Three soft silicone tubes, 4 mm outside, cross over an open waste tank on their way to a slide stainer's platen. Something has to carry them across.

- Datum: x from one partition's inner face, y from the tubes' sideways run behind the tank, z from the tank's rim.
- The tubes run along y at x 10, 76 and 198, with their axes at z 8.5. They are straight from y 10 to y 65 and bend beyond.
- New tubes are threaded through by hand.
- The partitions are PVC. Their inner faces are 221 mm apart and start at y 13.
- The tank slides out forward underneath. A turning screw crosses above, with its underside at z 20.
- Splashes of stain and methanol; 18 to 30 °C.
- 400 a year.

A silicone tube has little stiffness of its own. With only 6.5 mm between tube and rim, one that sagged could be caught by the tank as it slides out, and one that rode up could reach the turning screw. A drilled bar across the gap prevents both.

It is sawn from PVC bar, 40 x 12 mm, to the full 221 mm between the partitions. PVC on PVC can be solvent cemented, and each end gives 40 x 12 = 480 mm² for the joint, so no screw or bracket hangs over the tank.

The channels are 5 mm, so a 4 mm tube slips through when it is replaced. They leave 3.5 mm of plastic above and below. The bar then clears the tank's rim by 2.5 mm and the screw by 5.5 mm. Its 40 mm length along the tubes ends 12 mm before their forward bend, so the channel's edge doesn't kink them.

The model, in OpenSCAD:

```openscad
// Tube guide. Cemented between the partitions; its channels keep the tubes off the tank and the turning screw.
// The origin is the middle of the bar, which is at x 110.5, y 33, z 8.5 from the brief's datum.
// PARTITION_X (the partitions' middles), ORIFICE_X and CHANNEL_Y are places in the whole stainer:
// add 76 to x and take 209 from y to get the brief's.

$fn = 96;

PARTITION_X = [151, -82];
PARTITION_T = 12;
CHANNEL_Y = [222, 262];
CHANNEL_T = 12;
CHANNEL_D = 5;
ORIFICE_X = [-66, 0, 122];

eps = 0.1;

half = (PARTITION_X[0] - PARTITION_X[1] - PARTITION_T) / 2;
middle = (PARTITION_X[0] + PARTITION_X[1]) / 2;
width = CHANNEL_Y[1] - CHANNEL_Y[0];

difference() {
    cube([2 * half, width, CHANNEL_T], center = true);
    for (x = ORIFICE_X)
        translate([x - middle, 0, 0])
            rotate([90, 0, 0])
                cylinder(d = CHANNEL_D, h = width + 2 * eps, center = true);
}
```
